Plate that hangs six air cylinders in line under a beam, to push rows of seedling blocks. Datum: the middle of the row of cylinder axes; x sideways, z up, in mm.
- Cylinder noses: M22 x 1.5 thread, 22 long, each with a 10 mm nut, at x = ±90, ±270 and ±450.
- Cylinder tails: a rest 478 in front of the plate carries their weight and leaves them free lengthwise, so the plate takes all the thrust.
- Beam: 40 high, centred at z = 113, with M6 threads at x = ±180 and ±520. The plate lies against its rear face.
- Two M12 tray sensors at x = ±515, z = 0.
- A sensor hub with M5 screws at x = -400 and -320, z = 56.
- Beam posts leave x = ±580 free.
- Thrust: 120 N at most from each cylinder.
- Outdoors. 40 a year.

All six cylinders must point the same way, so one plate holds them rather than six brackets. It is 6 mm 6061-T6, laser cut, 1,080 x 157. With its 10 mm nut each nose uses 16 of its 22 mm of thread.

If all six push at once, 720 N bends the plate most 75 mm above the axes, where its windows leave 666 mm of width: 54,000 / (666 x 6² / 6) = 14 MPa. Aluminium is ample and doesn't rust.

The nose holes are 22.5 and the sensor holes 12.5, both a slip fit. Four 6.6 holes take the beam's screws. Four windows of 120 x 50 between the cylinders save 0.35 kg; the fifth gap stays solid for the hub's two tapped holes. The taps are cut in a jig and the plate is left bare.

The part in FreeCAD (millimetres):

```python
"""Pusher hanger."""

import FreeCAD as App
import Part
from FreeCAD import Vector

SIDES = (-1, 1)
ROWS, ROW_PITCH = 6, 180
ROW_X = [(i - (ROWS - 1) / 2) * ROW_PITCH for i in range(ROWS)]
CLEAR = {3: 3.4, 4: 4.5, 5: 5.5, 6: 6.6, 8: 9, 10: 11}  # clearance holes, ISO 273
SMALL = 40
PUSH_Z = 997
HANGER_T = 6
EYE_X = 515
PUSH_BEAM_Z = 1110
SWITCH_HUB_X = ROW_X[0] + ROW_PITCH / 2
SWITCH_HUB_Z = 1053
HANGER_SCREWS = (-520, -180, 180, 520)
FITTING_SCREWS = (-40, 40)


def slots(length, width, points):
    r = width / 2
    h = length / 2 - r
    cutters = []
    for x, z in points:
        a, b = Vector(x - h, 1, z - r), Vector(x + h, 1, z - r)
        c, d = Vector(x + h, 1, z + r), Vector(x - h, 1, z + r)
        wire = Part.Wire([
            Part.LineSegment(a, b).toShape(),
            Part.Arc(b, Vector(x + h + r, 1, z), c).toShape(),
            Part.LineSegment(c, d).toShape(),
            Part.Arc(d, Vector(x - h - r, 1, z), a).toShape(),
        ])
        cutters.append(Part.Face(wire).extrude(Vector(0, -HANGER_T - 2, 0)))
    return cutters


def drill(points, d):
    """Holes at points of the plane: right through."""
    return [Part.makeCylinder(d / 2, HANGER_T + 2, Vector(x, 1, z), Vector(0, -1, 0)) for x, z in points]


rise = PUSH_BEAM_Z - PUSH_Z
hanger = Part.makeBox(2 * (EYE_X + 25), HANGER_T, rise + SMALL / 2 + 24, Vector(-EYE_X - 25, -HANGER_T, -24))
corners = [e for e in hanger.Edges if abs(e.Length - HANGER_T) < 1e-6]
hanger = hanger.makeFillet(8, corners)

cutters = slots(120, 50, [(x + ROW_PITCH / 2, rise / 2) for x in ROW_X[1:-1]])
cutters += drill([(SWITCH_HUB_X + x, SWITCH_HUB_Z - PUSH_Z) for x in FITTING_SCREWS], 5)
cutters += drill([(x, 0) for x in ROW_X], 22.5)
cutters += drill([(s * EYE_X, 0) for s in SIDES], 12.5)
cutters += drill([(x, rise) for x in HANGER_SCREWS], CLEAR[6])
hanger = hanger.cut(cutters)

result = hanger
Part.show(result)
```
